A 24 V valve actuator needs the gear that takes the motor's speed down first, from 4,150 to 899 rpm, and passes the torque on. It turns on a fixed 4.95 mm pin between a collar at height 0 and a steel plate at 17 mm; a 13-tooth brass pinion (module 0.6, shift +0.3, heights 7 to 13.5 mm) drives it at 21.9 mm centres, and it drives a 60-tooth acetal wheel (module 0.8, shift -0.3, tip diameter 49.1 mm) at 29.2 mm centres and 60:13. That wheel normally lies at 2 to 7 mm but drops 6.5 mm for hand operation and must not lose its mesh; the torque reaches 96 mNm at the motor's current limit, the teeth are greased for life at -20 to 50 °C, and the yearly need is 3,000.

At 96 / 5.2 = 18.5 N on the pinion's teeth, plastic is strong enough, and at 899 rpm acetal runs quietly against the brass pinion. One injection moulding joins the 60-tooth wheel to its 13-tooth pinion without a press fit.

The pinion is 8 mm long, although the wheel it drives is only 5 mm wide. Its lower end still overlaps that wheel by 0.5 mm after the 6.5 mm drop. Its upper end lifts the gear's own wheel 1 mm clear of the driven one.

The wheel is 4 mm wide and lies wholly within the motor pinion's length. A hub above it ends at 16.6 mm, 0.4 mm under the plate. Without the hub the gear could climb almost out of the motor pinion's teeth.

A recess from above leaves a 2 mm web, close to the 1.9 mm hub wall beside it. The bore widens by 0.6° from 5.15 mm toward both ends, so the two core pins release.

CAD program (FreeCAD, mm):

```python
"""First gear. It stands on the collar at z = 25, which is height 0 in the brief."""

import FreeCAD as App
import Part
from FreeCAD import Vector
from math import acos, cos, degrees, pi, radians, sin, tan

GAP = 42
DRAFT = 1
PINION_TEETH, WHEEL_TEETH, SHIFT, BACKLASH = 13, 60, 0.3, 0.08
MODULES = (2, 1.25, 1, 1, 0.8, 0.6)
WHEEL_Z = ((5, 16.5), (18, 26), (27, 32), (33, 38), (27, 32), (33, 37))
PINION_Z = ((4, 18), (17, 27), (26, 33), (32, 38), (25, 33), (32, 38.5))
PIN_D = 5


def polar(r, angle):
    return Vector(r * cos(radians(angle)), r * sin(radians(angle)), 0)


def ring(bore, outside, z0, z1):
    base = Vector(0, 0, z0)
    return Part.makeCylinder(outside / 2, z1 - z0, base).cut(Part.makeCylinder(bore / 2, z1 - z0, base))


def cone(d, z0, z1, draft=DRAFT):
    """A boss or cored hole, d across at z0 and narrowing toward z1."""
    height = abs(z1 - z0)
    return Part.makeCone(d / 2, d / 2 - height * tan(radians(draft)), height, Vector(0, 0, z0), Vector(0, 0, z1 - z0))


def prism(outline, z0, z1):
    return outline.translated(Vector(0, 0, z0)).extrude(Vector(0, 0, z1 - z0))


def tip_diameter(stage, teeth):
    return MODULES[stage] * (teeth + 2 + 2 * (SHIFT if teeth == PINION_TEETH else -SHIFT))


def gear_outline(stage, teeth):
    """Involute teeth of 20 degrees, the first one on +x."""
    m, angle, shift = MODULES[stage], radians(20), SHIFT if teeth == PINION_TEETH else -SHIFT
    base, tip = m * teeth / 2 * cos(angle), tip_diameter(stage, teeth) / 2
    root = tip - 2.25 * m
    start = max(base, root)
    pitch = 360 / teeth

    def flank(r, side, middle):
        roll = acos(min(base / r, 1))
        half = (pi / 2 + 2 * shift * tan(angle) - BACKLASH / m) / teeth + tan(angle) - angle - tan(roll) + roll
        return polar(r, middle + side * degrees(half))

    edges = []
    for i in range(teeth):
        middle = i * pitch
        low, high = [[flank(r, side, middle) for r in (start, (start + tip) / 2, tip)] for side in (-1, 1)]
        if start > root:
            edges.append(Part.LineSegment(flank(root, -1, middle), low[0]).toShape())
        edges.append(Part.Arc(*low).toShape())
        edges.append(Part.Arc(low[2], polar(tip, middle), high[2]).toShape())
        edges.append(Part.Arc(*reversed(high)).toShape())
        if start > root:
            edges.append(Part.LineSegment(high[0], flank(root, 1, middle)).toShape())
        edges.append(
            Part.Arc(
                flank(root, 1, middle),
                polar(root, middle + pitch / 2),
                flank(root, -1, (i + 1) % teeth * pitch),
            ).toShape()
        )
    return Part.Face(Part.Wire(edges))


stage = 5
hub_top = GAP - 0.4

z0, z1 = WHEEL_Z[stage]
gear = prism(gear_outline(stage, WHEEL_TEETH), z0, z1)
gear = gear.cut(ring(9, MODULES[stage] * WHEEL_TEETH - 7, z0 + 2, z1))
gear = gear.fuse(prism(gear_outline(stage - 1, PINION_TEETH), *PINION_Z[stage - 1]))
gear = gear.fuse(cone(8, z1, hub_top)).removeSplitter()
for z in (0, GAP):
    gear = gear.cut(cone(PIN_D + 0.15, z0 + 2, z, -0.6))

result = gear
Part.show(result)
```
